The foot of a machine's rear wall needs a rail, welded between two corner posts whose facing sides are 1,580 mm apart. Measured from the rail's middle, its underside and the wall's outer face, a removable cover stands just above 60 mm and is held by three M4 screws from above, at -600, 0 and 600, each 13 mm in. A levelling foot pushes up at the middle with 2 kN, 56 mm in from the outer face, through a pad welded underneath; the foot's nut lets the rail reach 42 mm inward. The air is damp, and 60 are needed a year.

The foot bends the rail and, because it stands inside the rail's middle, twists it too. A closed tube resists both. I take S235 tube, 40 deep and 60 high with 4 mm walls, sawn to 1,580.

With the ends taken as free to turn, the moment is 2,000 N x 1,580 mm / 4 = 790 N m. The section modulus is about 10 cm³ at the middle screw hole, so the stress is about 79 N/mm², well below the steel's 235.

The 4 mm wall also gives the M4 screws more than five turns of thread, so no nuts or inserts are needed. The three holes are drilled in a jig, 13 mm from the outer face. They also let air out while the ends are welded shut. The rail is painted with the frame after welding.

The part in CadQuery (millimetres):

```python
"""Rear kick rail."""

import cadquery as cq

WIDTH = 1740
POST_Y = 80
END = WIDTH - 2 * POST_Y
RAIL, BEAM = 40, 60
WALL = 4
TUBE_R = 6
TRAY_SCREW = 13
HEADER_SCREWS = (-600, 0, 600)
PANEL_HOLES = [(x, TRAY_SCREW) for x in HEADER_SCREWS]
PANEL_HOLE_D = 4
length = END
depth = RAIL
height = BEAM
top = PANEL_HOLES
wall = WALL

bore = (
    cq.Workplane("XY", origin=(0, depth / 2, height / 2))
    .box(length, depth - 2 * wall, height - 2 * wall)
    .edges("|X")
    .fillet(TUBE_R - WALL)
)

tube = (
    cq.Workplane("XY", origin=(0, depth / 2, height / 2))
    .box(length, depth, height)
    .edges("|X")
    .fillet(TUBE_R - WALL + wall)
    .cut(bore)
)

screw_holes = (
    cq.Workplane("XY", origin=(0, 0, height))
    .pushPoints(top)
    .circle(PANEL_HOLE_D / 2)
    .extrude(-wall)
)

result = tube.cut(screw_holes)
```
